Each wing of a 3 kg aircraft has a rib 60 mm outboard of its root. It holds the skins to shape and steadies the sleeve of the tube that joins the wings.

Datum: the sleeve's axis. Distances run ahead or behind.

- Sleeve: 13 mm outside, square to the rib.
- Wing section: 340 mm chord, from 150 mm ahead to 190 mm behind, about 40 mm thick at most. At the sleeve, the skins' inner faces lie 17 mm above and 19.5 mm below the axis.
- A 3 mm spar crosses 51.3 mm ahead, swept 31°. It is notched 4 mm from below.
- Two 2 mm stringers, 5 mm deep, lie under the upper skin. They cross 11.5 mm behind (swept 27°) and 72 mm behind (23°), each notched in its lower half.
- A backing strip fills the first 6 mm of the nose.
- Leads pass 30 to 45 mm behind, at the sleeve's height.
- Lift: 7 N in a 5 g pull-up.
- 200 a year, for both hands.

Seven newtons is little for a plate nearly 40 mm deep, so this rib is about fit and mass. I laser-cut it from 2 mm plywood, which is light, takes glue well and needs no tool. The same flat piece serves both wings.

The spar's slot is open at the top and leaves a 4 mm bridge below, which enters the spar's notch. Because the laser cuts square and the spar crosses at 31°, the slot is 4.9 mm wide for a 3 mm spar. The stringers' notches are widened in the same way, to 3.5 and 3.2 mm, and go half a stringer deep.

A 13.2 mm hole takes the sleeve. Two windows lighten the rib, one ahead of the spar and one from 14 to about 102 mm behind the sleeve's axis. The leads pass through the second. The front edge stops 2 to 3 mm behind the backing strip.

The part in FreeCAD (millimetres):

```python
"""Rib A, drawn flat: x runs aft and y up, and the sleeve's axis is at x = 402, y = 91.5.

The functions that find the skin work in the aircraft's axes: x outboard, y aft, z up.
"""

import math
import FreeCAD as App
import Part
from FreeCAD import Vector

TIP_X = 713
SKIN = 0.5
BOND = 0.15  # glue line
ROOM = SKIN + BOND
TOP, BOTTOM = 1, -1
STATIONS = [
    (0, 24, 649, 77, 90, 1),
    (34, 49, 643, 77.5, 90, 0.82),
    (75, 108, 623, 79.5, 90, 0.42),
    (120, 164, 601, 81.5, 90, 0.1),
    (166, 209, 589, 82.5, 90, 0),
    (220, 248, 591, 82, 89.5, 0),
    (280, 290.5, 605, 81.5, 89, 0),
]
TIP_STATION = (TIP_X, 600, 749, 77.5, 86, 0)
WING_SECTION = {TOP: (0.195, 0.265, 0.11, 0.095), BOTTOM: (0.115, 0.075, 0.13, 0.16)}  # reflexed, in chords
HULL_SECTION = {TOP: (0.235, 0.28, 0.13, 0.105), BOTTOM: (0.088, 0.14, 0.14, 0.15)}


def station_slopes(column):
    """Slopes of the smooth curve through one column of STATIONS: level at the centre line, running out into the straight wing."""
    rows = [*STATIONS, TIP_STATION]
    steps = [b[0] - a[0] for a, b in zip(rows, rows[1:])]
    rates = [(b[column] - a[column]) / step for a, b, step in zip(rows, rows[1:], steps)]
    slopes = [0, *rates[1:]]
    for _ in range(20):
        for i in range(1, len(slopes) - 1):
            left, right = steps[i - 1], steps[i]
            slopes[i] = (right * (3 * rates[i - 1] - slopes[i - 1]) + left * (3 * rates[i] - slopes[i + 1])) / (2 * (left + right))
    return slopes


SLOPES = {c: station_slopes(c) for c in range(1, 6)}


def station(x):
    """Leading and trailing edge y, their z, and the hull's share at x."""
    i = max(k for k, row in enumerate(STATIONS[:-1]) if row[0] <= x)
    a, b = STATIONS[i : i + 2]
    step = b[0] - a[0]
    t = (x - a[0]) / step
    return [a[c] + (b[c] - a[c]) * t * t * (3 - 2 * t) + step * t * (1 - t) * ((1 - t) * SLOPES[c][i] - t * SLOPES[c][i + 1]) for c in range(1, 6)]


def aerofoil(weights, s):
    """Height of one side of a section over its chord line, in chords, at the fraction s * s of the chord."""
    u = s * s
    return s * (1 - u) * sum(w * math.comb(3, i) * u**i * (1 - u) ** (3 - i) for i, w in enumerate(weights))


def skin_point(x, s, side, depth=0.0):
    """The point that lies depth under the skin, in the plane x. s runs from 0 at the leading edge to 1 at the trailing edge."""
    if depth:
        along = skin_point(x, s + 1e-4, side) - skin_point(x, s - 1e-4, side)
        along.normalize()
        inward = Vector(0, along.z * side, -along.y * side)
        lean = (skin_point(x + 0.5, s, side) - skin_point(x - 0.5, s, side)).dot(inward)
        return skin_point(x, s, side) + inward * (depth * math.hypot(1, lean))
    lead, trail, lead_z, trail_z, hull = station(x)
    weights = [w + (h - w) * hull for w, h in zip(WING_SECTION[side], HULL_SECTION[side])]
    height = (trail - lead) * aerofoil(weights, s) + SKIN * s * s + 0.05
    return Vector(x, lead + (trail - lead) * s * s, lead_z + (trail_z - lead_z) * s * s + side * height)


def chord_s(x, y):
    lead, trail = station(x)[:2]
    return math.sqrt(max(y - lead, 0) / (trail - lead))


def skin_z(x, y, side, depth):
    """Height of what lies depth under the skin."""
    aim = y
    for _ in range(4):
        aim += y - skin_point(x, chord_s(x, aim), side, depth).y
    return skin_point(x, chord_s(x, aim), side, depth).z


def spread(first, last, count):
    return [first + (last - first) * k / (count - 1) for k in range(count)]


def curve(points):
    spline = Part.BSplineCurve()
    spline.interpolate(Points=points, Parameters=[float(k) for k in range(len(points))])
    return spline.toShape()


def web(us, heights):
    """The flat frame; heights gives its lower and upper edge at each u."""
    edges = [heights(u) for u in us]
    low, high = ([Vector(u, edge[k], -RIB_T / 2) for u, edge in zip(us, edges)] for k in (0, 1))
    outline = Part.Wire([
        curve(low),
        Part.makeLine(low[-1], high[-1]),
        curve(high),
        Part.makeLine(high[0], low[0]),
    ])
    return Part.Face(outline).extrude(Vector(0, 0, RIB_T))


def window(u0, u1, heights, margin):
    """A lightening hole in such a frame."""
    (low0, high0), (low1, high1) = heights(u0), heights(u1)
    radius = min(6, round(0.35 * (min(high0 - low0, high1 - low1) - 2 * margin), 1))
    corners = [(u0, low0 + margin), (u1, low1 + margin), (u1, high1 - margin), (u0, high0 - margin)]
    points = [Vector(u, v, -RIB_T) for u, v in corners]
    hole = Part.Face(Part.makePolygon(points + points[:1])).extrude(Vector(0, 0, 2 * RIB_T))
    return hole.makeFillet(radius, [e for e in hole.Edges if e.BoundBox.ZLength > RIB_T])


def slot(y, z, width, height):
    """A square slot that is open at the top, with its floor at z."""
    return Part.makeBox(width, height, 2 * RIB_T, Vector(y - width / 2, z, -RIB_T))


def clear_heights(*spots):
    """Lowest and highest z that is inside the skin at all of these (x, y)."""
    return max(skin_z(x, y, BOTTOM, ROOM) for x, y in spots), min(skin_z(x, y, TOP, ROOM) for x, y in spots)


SLIP = 0.2
PLY = 2  # thickness of the stringers
STRIP_REACH = 5
JOINER_Y, JOINER_Z = 402, 91.5
SLEEVE_D = 13


def strip_reach(x):
    """How far the nose strip runs aft of the leading edge."""
    return STRIP_REACH * math.hypot(1, station(x + 0.5)[0] - station(x - 0.5)[0])


SPAR_T = 3
SPAR_SWEEP = 31
SPAR_ROOT = (171.5, 318)
RIB_T, RIB_X, RIB_BRIDGE = 2, 226, 4
SPAR_WAY = Vector(math.cos(math.radians(SPAR_SWEEP)), math.sin(math.radians(SPAR_SWEEP)), 0)
STRINGER_X, STRINGER_DEPTH = 221, 5  # two stringers part the flat upper skin behind the spar into narrower panels
STRINGERS = [(411, 27), (472, 23)]  # y at the inner end, sweep


def spar_y(x):
    return SPAR_ROOT[1] + (x - SPAR_ROOT[0]) * SPAR_WAY.y / SPAR_WAY.x


def spar_heights(x):
    return clear_heights(*[(x + t * SPAR_WAY.y, spar_y(x) - t * SPAR_WAY.x) for t in (-SPAR_T / 2, SPAR_T / 2)])


def bridge_z(x):
    """Where a rib's slot meets the spar's notch."""
    return round(spar_heights(x)[0] + RIB_BRIDGE, 1)


def skew_slot(own, other, sweep=SPAR_SWEEP):
    """Width of the square slot in a plate of own thickness, for the other that crosses it at a sweep."""
    return round((other + own * math.sin(math.radians(sweep))) / math.cos(math.radians(sweep)) + SLIP, 1)


def stringer_crossing(k, x):
    """Where stringer k crosses the rib at x: y, and the z at which the two are halved."""
    start, sweep = STRINGERS[k]
    y = start + (x - STRINGER_X) * math.tan(math.radians(sweep))
    return y, round(skin_z(x, y, TOP, ROOM) - STRINGER_DEPTH / 2, 1)


def stringer_notches(x, thickness):
    return [slot(*stringer_crossing(k, x), skew_slot(thickness, PLY, sweep), 10) for k, (_, sweep) in enumerate(STRINGERS)]


def rib_windows(x, heights, end):
    """Lightening holes ahead of and behind the spar, which are also the ways for the leads."""
    def under_stringers(y):
        low, high = heights(y)
        return low, high - STRINGER_DEPTH / 2

    nose, tail = station(x)[:2]
    spar = spar_y(x)
    start = JOINER_Y + 14
    stop = min(nose + 0.74 * (tail - nose), end - 28)
    ahead = [(nose + 0.33 * (spar - nose), spar - 8)]
    behind = [(start, (start + stop) / 2 - 3), ((start + stop) / 2 + 3, stop)] if stop - start > 90 else [(start, stop)]
    return [window(round(y0), round(y1), edges, 3.5) for spans, edges in ((ahead, heights), (behind, under_stringers)) for y0, y1 in spans]


def rib_span(x):
    """First and last y of a rib."""
    nose, tail = station(x)[:2]
    return math.ceil(nose + strip_reach(x) + 2), round(tail - 18)


x = RIB_X


def heights(y):
    return clear_heights((x - RIB_T / 2, y), (x + RIB_T / 2, y))


(first, last), nose = rib_span(x), station(x)[0]
rib = web([nose + s * s for s in spread(math.sqrt(first - nose), math.sqrt(last - nose), 21)], heights)
spar_slot = slot(spar_y(x), bridge_z(x), skew_slot(RIB_T, SPAR_T), 50)
sleeve_hole = Part.makeCylinder((SLEEVE_D + SLIP) / 2, 2 * RIB_T, Vector(JOINER_Y, JOINER_Z, -RIB_T))

result = rib.cut([spar_slot, *rib_windows(x, heights, last), *stringer_notches(x, RIB_T), sleeve_hole])
Part.show(result)
```
